Closes the rear and top of a ventilated cabinet casing, which is under suction.

Positions are from the bottom rear edge, on the centreline:
- Side walls: 1,097.6 mm between inner faces, 1,405 mm high. Their 60 mm front flanges leave 980 mm between them. Their 25 mm rear and 60 mm top flanges, 1.2 mm thick, lap over the outside of the back and roof.
- The front leans back 7 degrees, reaching 522.5 mm forward at the top.
- A sump upstand joins the back with five 4 mm rivets, 250 mm apart, 75 mm up.
- A 762 x 457 mm filter seals under the roof on a 20 mm rim. Its centre is 40 mm left and 260 mm forward.
- Four M6 filter screws form a 780 x 280 mm rectangle about that centre; separate bars above hold their threads.
- Eleven M4 cover screws, 95 mm apart, lie 34.5 mm down the sloping front and need threads.
- An M5 pressure tap enters the roof 260 mm right and 22 mm forward.
- Indoor air, fumigation; 1,000 a year.

A single sheet avoids a seam along the top rear edge, where a leak would be hard to reach. It is 1.2 mm DC01, laser cut, folded twice and powder coated after welding. The flat blank is about 1,977 x 1,095 mm, within a 2,500 x 1,250 mm sheet.

The piece is 1,095.2 mm wide, leaving 1.2 mm at each side wall. A 55 mm flange follows the sloping front and is cut back to 980 mm between the side flanges.

The filter opening is 717 x 412 mm. It leaves 22 mm of roof over the filter's edge, enough for the whole 20 mm seal.

Eleven 5.4 mm holes take M4 clinch nuts, and a 6.4 mm hole takes an M5 one, because 1.2 mm sheet holds too little thread. The four filter screws pass through 6.6 mm clearance holes to the bars above. The rivet holes are 4.1 mm.

The part in CadQuery (millimetres):

```python
"""Back and roof."""

from math import cos, radians, sin, tan
import cadquery as cq

THIN = 1.2
PLATE = 3
CLEAR = {3: 3.4, 4: 4.5, 5: 5.5, 6: 6.6, 8: 10, 10: 11}  # clearance holes
CLINCH = {3: 4.2, 4: 5.4, 5: 6.4, 6: 8.7}  # holes for self-clinching nuts
WIDTH, DEPTH, HEIGHT, BASE, SLOPE = 1100, 695, 1405, 630, 7
HALF, LEAN = WIDTH / 2, tan(radians(SLOPE))
RISE = HEIGHT / cos(radians(SLOPE))
COS, SIN = cos(radians(SLOPE)), sin(radians(SLOPE))
FRONT = cq.Plane(origin=(0, -DEPTH, 0), xDir=(1, 0, 0), normal=(0, -COS, SIN))
WALL = 60
HEADER = 55
RIVET_HOLE = 4.1
LEDGE_Z = 705
EXHAUST, FILTER_RIM = (762, 457), 20
BAR_OUT = 9
BAR_PITCH = 280
EXHAUST_AT = (-40, -260)
COVER_TOP = 1388
COVER_RIM = 14
COVER_PITCH, COVER_ROW = 95, 11  # the row of cover screws along the top

ROOF = cq.Plane(origin=(*EXHAUST_AT, HEIGHT - 2 * THIN))


def header(z):
    """Corners of a flange that hangs on the sloping face from the height z over the casing's bottom edge."""
    return [(h * LEAN - DEPTH, h) for h in (z, z - HEADER * COS)]


# folded strip: back, roof and header flange
top = HEIGHT - THIN
(front_y, front_z), (low_y, low_z) = header(top)
body = (
    cq.Workplane("YZ")
    .polyline([
        (-THIN, PLATE),
        (-THIN, top),
        (front_y, front_z),
        (low_y, low_z),
        (low_y + THIN * COS, low_z - THIN * SIN),
        (front_y + THIN * COS / (1 + SIN), front_z - THIN),
        (-2 * THIN, top - THIN),
        (-2 * THIN, PLATE),
    ])
    .close()
    .extrude(HALF - 2 * THIN, both=True)
)
body = body.edges("|X").edges(">>Z[-2]").fillet(THIN)  # inside of the bends
body = body.edges("|X").edges(">Z").fillet(2 * THIN)  # outside of the bends

# room for the side flanges
side_flanges = (
    cq.Workplane(FRONT)
    .pushPoints([(-HALF, RISE / 2), (HALF, RISE / 2)])
    .rect(2 * WALL, 2 * RISE)
    .extrude(-6)
)

# exhaust window
rim = FILTER_RIM + 2 * THIN
window = (
    cq.Workplane(ROOF)
    .box(EXHAUST[0] - 2 * rim, EXHAUST[1] - 2 * rim, 8)
    .edges("|Z")
    .fillet(5)
)

cover_screws = (
    cq.Workplane(FRONT)
    .center(0, COVER_TOP - COVER_RIM / 2)
    .rarray(COVER_PITCH, 1, COVER_ROW, 1)
    .circle(CLINCH[4] / 2)
    .extrude(4, both=True)
)
clamp_screws = (
    cq.Workplane(ROOF)
    .rarray(EXHAUST[0] + 2 * BAR_OUT, BAR_PITCH, 2, 2)
    .circle(CLEAR[6] / 2)
    .extrude(4, both=True)
)
nipple = cq.Workplane(ROOF).center(300, 238).circle(CLINCH[5] / 2).extrude(4, both=True)  # after the filter
rear_rivets = (
    cq.Workplane("XZ", origin=(0, -THIN, LEDGE_Z - BASE))
    .rarray(250, 1, 5, 1)
    .circle(RIVET_HOLE / 2)
    .extrude(4, both=True)
)

result = (
    body.cut(side_flanges)
    .cut(window)
    .cut(cover_screws)
    .cut(clamp_screws)
    .cut(nipple)
    .cut(rear_rivets)
)
```
